Between a robot's moving platform and its small suction cup goes a stem that holds the cup and leads the vacuum to it, at -0.6 bar. From its seat, the floor of a 20 mm round recess, an M10 thread runs up 14 mm through the platform to its top face, where a push-in fitting with a short M5 thread and a flat sealing face brings the air; the cup's lip must hang 32 mm below the seat, and the bellows cup is 10.5 mm long and made for a 4 mm barbed post. The cup pulls with only 3 N, but the stem rides through every pick, so weight counts. Eighty a year will do.

Light, round and needed only 80 times a year: the stem is turned from 6061-T6 hexagon bar, and the bar's own flats take the spanner. At 14 mm across flats the corners measure 16.2 mm, which fits the 20 mm recess.

The cup takes 10.5 of the 32 mm, so the body is 21.5 mm long: 18 mm of hexagon and a 3.5 mm cone down to the cup's neck. The post is 4.2 mm thick with a 4.9 mm barb, over which the rubber snaps.

The M10 end is 15 mm long and stands 1 mm above the platform. The fitting therefore seals on the stem and not on the platform, where air could leak in along the thread.

The M5 port is 7 mm deep. Below it a 3 mm bore runs down to the end of the hexagon, where it narrows to 2 mm, which leaves the post a wall of 1.1 mm.

CAD program (build123d, mm):

```python
"""Cup stem. Its shoulder is z = 0; M10 into the platform, an M5 air port on top, which stands clear of the platform so that the fitting seals on it."""

import math
from build123d import *

BAR_D = 16
TOOL_FACE_DROP = 10
TOOL_PILOT_DEPTH = 4
STEM_SEAT = TOOL_FACE_DROP - TOOL_PILOT_DEPTH
STEM_HEX, STEM_L, STEM_CONE_L, STEM_THREAD_L, POST_D, POST_L, AIR_D = 14, 18, 3.5, STEM_SEAT + BAR_D / 2 + 1, 4.2, 3.5, 2
POST_BARB_D, POST_BARB_L, STEM_BORE = 4.9, 1.5, 3
CUP_NECK_D = 6


def half_section(points):
    """A turned piece's outline, as (radius, z), ready to revolve."""
    return Plane.XZ * Face(Wire.make_polygon([(r, z, 0) for r, z in points]))


corner, post = STEM_HEX / math.sqrt(3), -STEM_L - STEM_CONE_L
tip = post - POST_L - POST_BARB_L
with BuildPart() as stem:
    revolve(half_section([(AIR_D / 2, tip), (POST_D / 2 - 0.3, tip), (POST_BARB_D / 2, post - POST_L), (POST_D / 2, post - POST_L), (POST_D / 2, post), (CUP_NECK_D / 2, post), (corner + 0.1, -STEM_L),
                          (corner + 0.1, 0), (3.9, 0), (3.9, 3), (5, 3), (5, STEM_THREAD_L - 1), (4, STEM_THREAD_L), (2.5, STEM_THREAD_L), (2.5, STEM_THREAD_L - 7),
                          (STEM_BORE / 2, STEM_THREAD_L - 7), (STEM_BORE / 2, -STEM_L), (AIR_D / 2, -STEM_L - 0.3)]), Axis.Z)
    with BuildSketch():
        RegularPolygon(STEM_HEX / 2, 6, major_radius=False)
    extrude(amount=2 * STEM_L, both=True, mode=Mode.INTERSECT)

result = stem.part
```
